600 a year, two per robot: the part that carries a drive wheel's bearings outside the body wall. Datum: wheel axis, z = 0 on the wall's outer face, outward positive.
- Inboard, a 4 mm bracket starts at z = −2 with a 25 mm reamed bore and four M4 threads on a 50 circle, 22° off level. A gearbox pilot fills the bore from z = −4.5 inward.
- Four screw heads, 7.6 mm across on a 35 circle at 45°, stand 0.2 mm proud of the wall.
- Two bearings 17 x 30 x 7 with a 6 mm spacer, and a seal 20 x 30 x 5 outside them.
- The hub is pressed into the bearings from outside, then held by a 19.9 mm snap ring fitted from inboard.
- Near the axis, the wheel turns from z = 30 outward.
- Load at z = 42: 118 N upward, with 71 N sideways at 90 mm radius.
- Wet grass.

The bearings sit 13 mm apart between centres, and the wheel's load lies 23.5 mm beyond the outer one. That bearing sees 118 × 36.5 / 13 + 71 × 90 / 13 = 823 N, which the seat must hold round and in line. Seat, shoulder and groove are therefore turned in one chucking, from 6061, which is light and stands the wet.

The seat is 30 mm, in a 38 mm barrel with 4 mm of wall. The bearings stand between a shoulder at z = 2 and a circlip, with 0.2 mm of float: 0.1 mm up to the groove, and 0.1 mm that the 1.2 mm circlip can shift in it. The seal fills the last 5 mm, and the housing ends at 29, 1 mm short of the wheel.

A 24.98 mm spigot centres in the bracket. The 60 mm flange takes four M4 screws, and shallow recesses clear the gearbox's screw heads. The throat is 22 mm: it lets a sleeve back the inner rings while the hub is pressed in, and then passes the snap ring.

The model, in build123d:

```python
"""Bearing housing. z = 0 lies on the wall; the spigot centres in the motor bracket. Both bearings slide in between shoulder and circlip. The throat passes a sleeve that backs their inner rings while the hub is pressed in, and then the snap ring."""

import math
from build123d import *

CLEAR = {2.5: 2.7, 3: 3.4, 4: 4.5, 5: 5.5}  # clearance hole for each screw
PILOT_D = 25
GEARBOX_PCD = 35
HOUSING_PCD, HOUSING_ANGLES = 50, (22, 158, 202, 338)
HOUSING_FLANGE_D, HOUSING_FLANGE, HOUSING_D, HOUSING_L = 60, 6, 38, 29
HOUSING_SPIGOT, HOUSING_RECESS, HOUSING_THROAT = 4, (8.5, 0.8), 22
HOUSING_BORE, HOUSING_RELIEF = 27, 0.5  # the shoulder touches the outer ring only
BEARING_OD = 30
BEARING_W = 7
BEARING_Z, BEARING_SPACER, END_FLOAT = 2, 6, 0.1
BEARING_STACK = 2 * BEARING_W + BEARING_SPACER
SEAT_D = BEARING_OD
GROOVE_D = 31.4
GROOVE_W = 1.3
GROOVE_Z = BEARING_Z + BEARING_STACK + END_FLOAT
LEAD_IN, NOSE_R = (0.4, 1), 0.4  # of a bearing seat, radial and axial; radius at a shoulder
SHAFT_PLAY = 0.02  # comes off the diameter of whatever slides into a reamed hole
UP = (Align.CENTER, Align.CENTER, Align.MIN)


def polar(r, angle):
    return r * math.cos(math.radians(angle)), r * math.sin(math.radians(angle))


def outline(points):
    """A face through corners (x, y), or (x, y, radius) where they are rounded."""
    spots, ends, edges = [Vector(*p[:2]) for p in points], [], []
    for k, (point, spot) in enumerate(zip(points, spots)):
        if len(point) == 2:
            ends.append((spot, spot))
            continue
        back, on = (spots[k - 1] - spot).normalized(), (spots[(k + 1) % len(spots)] - spot).normalized()
        half = math.acos(back.dot(on)) / 2
        start, end = spot + back * (point[2] / math.tan(half)), spot + on * (point[2] / math.tan(half))
        edges.append(Edge.make_three_point_arc(start, spot + (back + on).normalized() * (point[2] / math.sin(half) - point[2]), end))
        ends.append((start, end))
    edges += [Edge.make_line(a[1], b[0]) for a, b in zip(ends, ends[1:] + ends[:1]) if (a[1] - b[0]).length > 1e-6]
    return Face(Wire(edges))


GEARBOX_SCREWS = [polar(GEARBOX_PCD / 2, a) for a in (45, 135, 225, 315)]
HOUSING_SCREWS = [polar(HOUSING_PCD / 2, a) for a in HOUSING_ANGLES]

spigot, flange, barrel, seat = (PILOT_D - SHAFT_PLAY) / 2, HOUSING_FLANGE_D / 2, HOUSING_D / 2, SEAT_D / 2
groove, (recess_d, recess) = GROOVE_Z, HOUSING_RECESS
with BuildPart() as housing:
    with BuildSketch(Plane.XZ):
        add(outline([(HOUSING_THROAT / 2, -HOUSING_SPIGOT), (spigot - 0.3, -HOUSING_SPIGOT), (spigot, 0.3 - HOUSING_SPIGOT), (spigot, 0, NOSE_R),
                     (flange, 0), (flange, HOUSING_FLANGE - 0.5), (flange - 0.5, HOUSING_FLANGE), (barrel, HOUSING_FLANGE, NOSE_R), (barrel, HOUSING_L - 1), (barrel - 1, HOUSING_L),
                     (seat + LEAD_IN[0], HOUSING_L), (seat, HOUSING_L - LEAD_IN[1]), (seat, groove + GROOVE_W), (GROOVE_D / 2, groove + GROOVE_W), (GROOVE_D / 2, groove), (seat, groove),
                     (seat, BEARING_Z), (HOUSING_BORE / 2, BEARING_Z), (HOUSING_BORE / 2, BEARING_Z - HOUSING_RELIEF), (HOUSING_THROAT / 2, BEARING_Z - HOUSING_RELIEF)]))
    revolve(axis=Axis.Z)
    with Locations(*HOUSING_SCREWS):
        Cylinder(CLEAR[4] / 2, HOUSING_FLANGE, align=UP, mode=Mode.SUBTRACT)
    with Locations(*GEARBOX_SCREWS):  # room for the heads of the gearbox's screws
        Cylinder(recess_d / 2, recess, align=UP, mode=Mode.SUBTRACT)

result = housing.part
```
